A motor shaft drives a planetary gearbox through this gear. The shaft's end is 8.02 mm in diameter and 9 long, up to a shoulder; it carries a key 2 wide whose top is 4.8 from the axis. Three planets of 21 teeth, module 0.7 and 20° pressure angle, turn round the shaft at a radius of 15.75 and mesh with a fixed 66-tooth ring. They are 8 wide, lie between 0.9 and 8.9 from the shoulder, and float a few tenths along the axis. The next turning part is 10.5 from the shoulder. Peak torque is 2.9 Nm, speed 1,910 rpm, and the gearbox is greased for life. Build rate: 2,000 a year.

With planets of 21 and a ring of 66, the sun must have 66 − 2 × 21 = 24 teeth. Load is light: 2.9 / 3 / 0.0084 = 115 N a tooth. Wear over the life matters more, so I use 16MnCr5, hobbed and case-hardened.

The gear is 9 wide, the shaft end's full length, so it covers all but a few tenths of the planets' 8 mm wherever they float, and stops 1.5 short of the next part. Its 8 mm bore is ground after hardening, for a light press fit of 0.02 that keeps the teeth true to the shaft. The key carries the torque. Its keyway is broached right through, 2 wide and up to 5 from the axis, so the key's top has 0.2 of room. That still leaves 2.4 mm of metal under the tooth roots. Chamfers of 0.3 lead the gear on.

The model, in build123d:

```python
"""First sun."""

import math
from build123d import *

MODULE = 0.7
SUN_TEETH = 24
PRESSURE_ANGLE, BACKLASH = 20, 0.05
SUN_1_W = 9
SUN_BORE = 8
SUN_KEY_W = 2
SUN_KEYWAY_TO = 5


def polar(r, angle):
    return r * math.cos(math.radians(angle)), r * math.sin(math.radians(angle))


UP = (Align.CENTER, Align.CENTER, Align.MIN)


def chamfered(points):
    """A contour whose points may carry a third number: the chamfer at that corner."""
    out = []
    for k, (a, b, *size) in enumerate(points):
        if not size:
            out.append((a, b))
            continue
        for c, d, *_ in (points[k - 1], points[(k + 1) % len(points)]):
            share = size[0] / math.hypot(c - a, d - b)
            out.append((a + (c - a) * share, b + (d - b) * share))
    return out


def half_section(points, origin=0):
    """The half section of a turned piece, from (diameter, station[, chamfer]) corners."""
    with BuildSketch(Plane.XZ) as section:
        with BuildLine():
            Polyline(*chamfered([(d / 2, z - origin, *c) for d, z, *c in points]), close=True)
        make_face()
    return section.sketch


def tooth_half_angle(teeth, r, backlash):
    involute = lambda a: math.tan(a) - a
    pitch_r, alpha = MODULE * teeth / 2, math.radians(PRESSURE_ANGLE)
    base_r = pitch_r * math.cos(alpha)
    return math.degrees((math.pi * MODULE / 2 - backlash) / (2 * pitch_r) + involute(alpha) - involute(math.acos(min(base_r / r, 1))))


def tooth_flank(teeth, addendum=1, dedendum=1.25, backlash=BACKLASH):
    """(radius, half angle) up one involute flank, from the root to the tip."""
    pitch_r = MODULE * teeth / 2
    root_r, tip_r = pitch_r - dedendum * MODULE, pitch_r + addendum * MODULE
    start_r = max(root_r, pitch_r * math.cos(math.radians(PRESSURE_ANGLE)))
    radii = [root_r] * (start_r > root_r) + [start_r, (start_r + tip_r) / 2, tip_r]
    return [(r, tooth_half_angle(teeth, r, backlash)) for r in radii]


def gear_sketch(teeth, flank):
    """A spur gear with a tooth on +X."""
    step = 360 / teeth
    with BuildSketch() as gear:
        with BuildLine():
            for k in range(teeth):
                rise, fall = ([polar(r, k * step + side * a) for r, a in flank] for side in (-1, 1))
                for side in (rise, fall):
                    ThreePointArc(*side[-3:])
                    if len(side) > 3:
                        Line(*side[:2])
                ThreePointArc(rise[-1], polar(flank[-1][0], k * step), fall[-1])
                ThreePointArc(fall[0], polar(flank[0][0], (k + 0.5) * step), polar(flank[0][0], (k + 1) * step - flank[0][1]))
        make_face()
    return gear.sketch


def tip_d(teeth):
    return MODULE * (teeth + 2)


def ring_section(bore, d, length, inner=0.3, outer=0.3):
    return [(bore, 0, inner), (d, 0, outer), (d, length, outer), (bore, length, inner)]


SUN_1_BLANK = ring_section(SUN_BORE, tip_d(SUN_TEETH), SUN_1_W)


def tooth_gaps(teeth, width):
    with BuildPart() as gaps:
        Cylinder(tip_d(teeth), width, align=UP)
        extrude(gear_sketch(teeth, tooth_flank(teeth)), width, dir=(0, 0, 1), mode=Mode.SUBTRACT)
    return gaps.part


with BuildPart() as sun:
    revolve(half_section(SUN_1_BLANK), Axis.Z)
    add(tooth_gaps(SUN_TEETH, SUN_1_W), mode=Mode.SUBTRACT)
    with BuildSketch():
        Rectangle(SUN_KEYWAY_TO, SUN_KEY_W, align=(Align.MIN, Align.CENTER))
    extrude(amount=SUN_1_W, mode=Mode.SUBTRACT)

result = sun.part
```
